On a mower's track drive, a 25 mm shaft runs from a worm gearbox to a sprocket hub. Something must keep the two apart: the end of the gearbox's hollow shaft and the end of the hub, both 40 mm in diameter, have to stand 67 mm from each other.

An M10 screw at the shaft's end draws the whole stack together with up to 30 kN. The torque stays in the shaft.

When the shaft is fitted or drawn out, an 8 mm wide key already sits in it, 3 mm proud, and has to pass. A cover's notch leaves a 46 mm wide gap round this place, and the cover must not touch anything that turns. Expect rain and clippings. 600 a year.

This is a sleeve in compression, 67 mm long, so plain S235 will do. It is cut from heavy tube, faced and bored on the lathe; the two faces must be parallel, or the screw would bend the shaft.

The outside is 38 mm. That gives 4 mm of clearance on each side in the cover's notch and nearly the full width of the 40 mm faces. After the chamfers and the keyway, about 520 mm² of end face remains, so 30 kN presses with 58 MPa.

A keyway 8 mm wide and 3.3 mm deep is broached from end to end. It drives nothing; without it the shaft couldn't go through with its key in place. Lead-ins of 0.5 mm at both ends of the bore help the shaft in. It is zinc plated.

The model, in CadQuery:

```python
"""Drive spacer."""

import cadquery as cq

KEY_W = 8
KEY_WAY = 3.3
SHAFT = 25
TRACK_X = 514
GEAR_PLATE_X = 404
GEARBOX_W = 106
OUTPUT_L = 112
GEARBOX_X = GEAR_PLATE_X - GEARBOX_W / 2
HUB_FROM = -40
SPACER_D, SPACER_L = 38, TRACK_X + HUB_FROM - GEARBOX_X - OUTPUT_L / 2


def keyed_bore(d, length, z=0, width=KEY_W, way=KEY_WAY):
    """What a bore with lead-ins and its keyway toward +x takes away, from z upward."""
    bore = (
        cq.Workplane("XZ")
        .polyline([(0, z), (d / 2 + 0.5, z), (d / 2, z + 0.5), (d / 2, z + length - 0.5), (d / 2 + 0.5, z + length), (0, z + length)])
        .close()
        .revolve(360, (0, 0, 0), (0, 1, 0))
    )
    keyway = (
        cq.Workplane("XY", origin=(0, 0, z))
        .box(d / 2 + way, width, length, centered=(False, True, False))
    )
    return bore.union(keyway)


spacer = (
    cq.Workplane("XY")
    .circle(SPACER_D / 2)
    .extrude(SPACER_L)
    .edges("%CIRCLE")
    .chamfer(0.5)
    .cut(keyed_bore(SHAFT, SPACER_L))  # the shaft's key passes through
)

result = spacer
```
